A bundle of cables, Ø21, passes through the hollow shaft of a robot's joint motor. The shaft turns at up to 4,800 rpm, so something has to stand between them. It turns slowly with the arm.

Distances run down from the shoulder in the arm's hub, where the part ends:
- above 0: the hub's own bore, Ø26, with a chamfered mouth
- 0 to 5.8: hub seat, Ø27.8
- 6.8 to 192.5: motor shaft, bore Ø30
- 206.5 to 216.5: plastic plain bush, bore 28.05, which steadies the free end

Further requirements:
- The bundle slides and twists inside, so it needs at least 2 mm of play all round, and no edge may cut it.
- The part must never touch the fast shaft.
- It goes in from the hub's end.
- Some grease, no water.
- Two per robot, 800 a year.

Between a 21 mm bundle and a 30 mm bore there are only 4.5 mm of radius for play, wall and running gap. A tube with a 26 mm bore and a 28 mm outside gives the cables 2.5 mm, has a 1 mm wall, and clears the spinning shaft by 1 mm.

With so thin a wall, stainless 304 drawn tube is a good choice: stiff, and free of rust without plating. Its bore is lined with PTFE, so that the bundle slides, and the lower mouth is chamfered.

The length is 218.5 mm, which carries the free end 2 mm through the bush. Only the two ends need accurate diameters, and they are turned to 27.76: 6.5 mm at the hub, where 0.04 mm of room is left for retaining compound, and 15 mm as a journal for the bush. Short cones lead from both to the full diameter, so there are no sharp steps.

CAD program (FreeCAD, mm):

```python
"""Cable sleeve. z = 0 is the face of the motor's flange and z runs up toward the hub, whose shoulder is at z = 75.5."""

import FreeCAD as App
import Part
from FreeCAD import Vector

SLEEVE, SLEEVE_FIT, SLEEVE_Z, SLEEVE_JOURNAL = (28, 26), (27.8, 6.5), (-143, 75.5), 15


def broken(profile):
    """A turned outline of (diameter, z) or (diameter, z, chamfer) as plain corners in the XZ plane."""
    corners, out = [Vector(p[0] / 2, 0, p[1]) for p in profile], []
    for k, p in enumerate(profile):
        here, sides = corners[k], (corners[k - 1], corners[(k + 1) % len(corners)])
        out += [here + (other - here).normalize() * p[2] for other in sides] if len(p) > 2 else [here]
    return out


def turn(profile):
    """Revolves an outline about z."""
    points = broken(profile)
    section = Part.Face(Part.makePolygon(points + [points[0]]))
    return section.revolve(Vector(0, 0, 0), Vector(0, 0, 1), 360)


SLEEVE_ENDS = SLEEVE_FIT[0] - 0.04  # room for the retaining compound in the hub, and to run in the bush
CABLE_SLEEVE = [(SLEEVE[1], SLEEVE_Z[0], 0.3), (SLEEVE_ENDS, SLEEVE_Z[0], 0.3), (SLEEVE_ENDS, SLEEVE_Z[0] + SLEEVE_JOURNAL), (SLEEVE[0], SLEEVE_Z[0] + SLEEVE_JOURNAL + 1),
                (SLEEVE[0], SLEEVE_Z[1] - SLEEVE_FIT[1] - 1), (SLEEVE_ENDS, SLEEVE_Z[1] - SLEEVE_FIT[1]), (SLEEVE_ENDS, SLEEVE_Z[1], 0.3), (SLEEVE[1], SLEEVE_Z[1])]


result = turn(CABLE_SLEEVE)
Part.show(result)
```
